Below its doors the machine has a plinth ring that hides the frame's foot. Please design the straight piece for the left and right sides, 60 a year.

It closes the gap between two folded corner pieces of 2 mm steel sheet, 80 mm high, whose facing sides are 940 mm apart. The ring is welded up first and then offered to the frame. Take the middle of the gap and the corners' top edge as datum: the frame has M6 threads at 0 and 350 mm either way, 22 mm down. The ring stands 2 mm off the frame on shims, and the welded frame's threads may lie 1.5 mm out in any direction. Washers of 18 mm are available. A side panel begins 2 mm above the top edge.

The ring hangs from the frame by these screws alone, three a side. It weighs about 9 kg, and the machine's four doors, 5.5 kg each, stand on its front and rear, 200 mm beyond the outer screws. Besides that, the piece takes the odd kick from a shoe.

Ring and doors weigh 31 kg, so each side carries about 150 N, half of it at either end. Over 200 mm that makes 15 N m, which bends the upright strip with only 7 MPa. So this can stay a flat strip: 940 x 80 mm, level with the corners above and below. It is 2 mm DC01 like them, so the corner welds join equal thicknesses, and it is coated with the finished ring.

The holes decide whether the ring fits. A normal 6.6 mm hole gives an M6 screw 0.3 mm of room, far less than the frame's 1.5 mm of scatter. Holes of 10 mm give 2 mm each way, and an 18 mm washer still covers them. The ring can then be set true to the cabinet before the screws are tightened. From then on friction alone holds it and the doors up: at 5 N m each screw clamps with about 4 kN, which holds 400 N even at a friction of 0.1, well above its share.

A laser cuts outline and holes together. There are no folds: the corners at both ends and the three screws keep the strip straight.

The part in CadQuery (millimetres):

```python
"""Side plinth."""

import cadquery as cq

SHEET = 2
Z_PLINTH = 130
Z_BASE = 210
Z_BAND = 875
Y_RETURN = 470  # where the corner posts end on the sides
TUBE = 80
Z_LEG = 170
Z_RAILS = (Z_LEG + TUBE / 2, Z_BAND - TUBE / 2)
SIDE_SCREW_Y, SIDE_SCREW_ROW = (-350, 0, 350), 22  # two rows of M6 on each side rail
RING_HOLE = 10

plinth = (
    cq.Workplane("XY", origin=(0, Z_PLINTH - Z_BASE, 0))
    .box(2 * Y_RETURN, Z_BASE - Z_PLINTH, SHEET, centered=(True, False, False))
    .faces(">Z")
    .workplane(origin=(0, 0, SHEET))
    .pushPoints([(x, Z_RAILS[0] - SIDE_SCREW_ROW - Z_BASE) for x in SIDE_SCREW_Y])
    .hole(RING_HOLE)
)

result = plinth
```
